Design the crossbar that holds up the front of a disc launcher and one end of its motor plate. A robot has three launchers, so three are needed a year. Positions count sideways from the lane's centre line, toward the throwing wheel.

A 20 mm square slotted post stands behind the bar at 75 mm. It is square to the bar in one launcher and 28 degrees off in the other two, and it has a cross hole on the bar's axis for a screw's tip. The deck lies on top, with an M5 screw at 104 mm and an M4 screw at -100.5 mm. The M4 screw also clamps the lane wall and passes the deck in a slot, so that the wall can be set up to 6 mm inward, to -94.5 mm. The motor plate, 8 mm thick, hangs underneath on M5 screws at 130 and 162 mm. The squeezed disc pushes the wheel outward, and up to 120 N of that reaches the bar lengthwise through the plate. The wheel's place must not shift.

One bar should serve all three launchers. A single screw through it into the post works at either angle, so I use 20 x 20 mm slotted profile in 6063-T6 with one through hole at the post. Its 9 mm counterbore is 6.4 mm deep, and the head bears on the core.

The bar runs from -112 to 174 mm, 286 mm in all. That leaves room at each end for the last slot nut, at -100.5 and 162 mm.

The 120 N acts along the slot, where nuts hold by friction only. I drill 5.2 mm seats through the core at 104, 130 and 162 mm. The tips of the M5 screws enter them, so the two plate screws can take about 60 N each in shear even if the clamping slackens. The same seats fix the deck and the wheel to one bar. The gap between wheel and lane wall then hangs on the wall's own screws, which hold it in the deck's slots by friction and must be kept tight. The M4 screw gets no seat, because it must slide along the bar with the lane wall when that is set.

CAD program (FreeCAD, mm):

```python
"""Front arm. z runs along the bar toward the throwing wheel, from the end that lies at -112 mm; +x looks away from the post, and y is square to the deck."""

import FreeCAD as App
import Part
from FreeCAD import Vector

X, Y, Z = Vector(1, 0, 0), Vector(0, 1, 0), Vector(0, 0, 1)

CLEAR = {2.9: 3.4, 3: 3.4, 4: 4.5, 5: 5.5, 6: 6.6, 6.35: 6.8}
CORE_SINK = 9
P = 20
HALF = P / 2
SLOT, LIP, SLOT_WIDE, SLOT_KNEE, CORE, BORE = 6, 1.2, 13.4, 2.3, 7.2, 4.2
SINK_DEEP = HALF - CORE / 2  # a through bolt's head bears on the core, not on the lips
SEAT_D = 5.2  # a hole across the core takes the tip of a screw, and so fixes the place of a joint along the slot
FRONT_ARM_U = (-112, 174)
FRONT_POST_U = 75
DECK_PINS = (104,)
LAUNCH_PINS = (130, 162)


def holes(part, points, way, d, depth):
    for point in points:
        part = part.cut(Part.makeCylinder(d / 2, depth, point, way))
    return part


def profile(length):
    groove = [(SLOT / 2, HALF + 1), (SLOT / 2, HALF - LIP), (SLOT_WIDE / 2, HALF - LIP), (SLOT_WIDE / 2, HALF - SLOT_KNEE),
              (SLOT_WIDE / 2 - HALF + SLOT_KNEE + CORE / 2, CORE / 2)]
    outline = [Vector(x, y, 0) for x, y in groove[::-1] + [(-x, y) for x, y in groove]]
    slot = Part.Face(Part.makePolygon(outline + outline[:1])).extrude(Z * length)

    bar = Part.makeBox(P, P, length, Vector(-HALF, -HALF, 0))
    bar = bar.makeFillet(1, [e for e in bar.Edges if e.BoundBox.ZLength > length / 2])
    for turn in range(4):
        bar = bar.cut(slot.rotated(Vector(0, 0, 0), Z, 90 * turn))
    return bar.cut(Part.makeCylinder(BORE / 2, length))


length = FRONT_ARM_U[1] - FRONT_ARM_U[0]
bolts = [X * HALF + Z * (FRONT_POST_U - FRONT_ARM_U[0])]
seats = [Y * HALF + Z * (u - FRONT_ARM_U[0]) for u in DECK_PINS + LAUNCH_PINS]

part = profile(length)
part = holes(part, bolts, -X, CORE_SINK, SINK_DEEP).removeSplitter()
part = holes(part, bolts, -X, CLEAR[5], P)
part = holes(part, seats, -Y, SEAT_D, P)

result = part
Part.show(result)
```
